We need the rotating ring of a sealed ball bearing, which also clamps the bearing to its shaft. Measure along the shaft from the plane of the balls, front positive.

- Shaft: plain, 34.925 mm h7. The ring slides on by hand and is locked from the front with a hex key, for either direction of rotation.
- Balls: nine, 11.112 mm, on a 53.5 mm pitch circle, radial play 0.013 to 0.033 mm.
- Seals: a rubber lip of 46.4 mm free diameter rubs at 8.2 to 8.5 on each side.
- Slingers: pressed on at each side, from 9.7 to 13.9, bore 46.7 +0.04/-0.07. They must grip over that whole band.
- The housing's front face is at +15 and reaches 44 mm from the axis. The key must pass over it. The machine frame is at -19, and the ring may tilt 2 degrees towards it. In front there is room to +31.

It carries 2.7 kN radial at 1,000 rpm, and 3 kN thrust from a shaft shoulder on its front face. Make it for 20,000 units a year, one in each.

One outside diameter of 46.8 mm serves the lips and the slingers. Ground to h6, it grips even the largest slinger bore by about 0.04 mm.

The ring is turned from 100Cr6 tube, hardened only round the raceway, then ground and honed. The front extension stays soft, so it doesn't crack at its threads.

Two 5/16-24 UNF holes, 120 degrees apart, take set screws that push the shaft against the far side of the bore. This holds in both directions. They sit at +18.4, which clears the slinger by 0.5 mm and lets a 5/32 inch key pass about 1 mm over the housing while the ring is square. The 5.9 mm wall engages four full threads.

The rear ends at -17.5, so at 2 degrees of tilt it still clears the frame. The front ends at +25.4. The bore is +0.018/0 mm with 1 mm chamfers, to slip on easily. The raceway radius is 5.8 mm, with 3.7 mm of steel beneath it.

The model, in CadQuery:

```python
"""Inner ring."""

import math

import cadquery as cq

SHAFT_D, BORE_PLUS = 34.925, 0.018  # the bore is +0.018/0, a slip fit on a 1-3/8 inch h7 shaft
BORE = SHAFT_D + BORE_PLUS / 2
BORE_CHAMFER = 1
INNER_D = 46.8
INNER_W = 42.9
INNER_REAR = 17.5
INNER_FRONT = INNER_W - INNER_REAR
INNER_CHAMFER = 0.5
BALL_D = 11.112  # 7/16 inch
PITCH_D = 53.5
RACE_R = 5.8  # 0.52 of the ball
RADIAL_PLAY = 0.02  # ISO 9628 group N, 0.013 to 0.033
RACE_OFFSET = RACE_R - BALL_D / 2 - RADIAL_PLAY / 4  # from the pitch circle to the centre of a raceway's arc
SCREW_D = 7.94
SCREW_Z = INNER_FRONT - 7
SCREW_ANGLES = (270, 150)


def radial(angle, r, z):
    """A plane at radius r whose normal points away from the shaft."""
    way = cq.Vector(math.cos(math.radians(angle)), math.sin(math.radians(angle)), 0)
    return cq.Plane(origin=way * r + cq.Vector(0, 0, z), xDir=(0, 0, 1), normal=way)


ring = (
    cq.Workplane("XY", origin=(0, 0, -INNER_REAR))
    .circle(INNER_D / 2)
    .circle(BORE / 2)
    .extrude(INNER_W)
    .edges("%CIRCLE")
    .edges(cq.selectors.RadiusNthSelector(0))
    .chamfer(BORE_CHAMFER)
    .edges("%CIRCLE")
    .edges(cq.selectors.RadiusNthSelector(-1))
    .chamfer(INNER_CHAMFER)
)

race = (
    cq.Workplane("XZ")
    .moveTo(PITCH_D / 2 + RACE_OFFSET, 0)
    .circle(RACE_R)
    .revolve(360, (0, 0, 0), (0, 1, 0))
)
ring = ring.cut(race)

for angle in SCREW_ANGLES:
    screw = cq.Workplane(radial(angle, INNER_D / 2, SCREW_Z)).circle(SCREW_D / 2).extrude(-INNER_D / 4)
    ring = ring.cut(screw)

result = ring
```
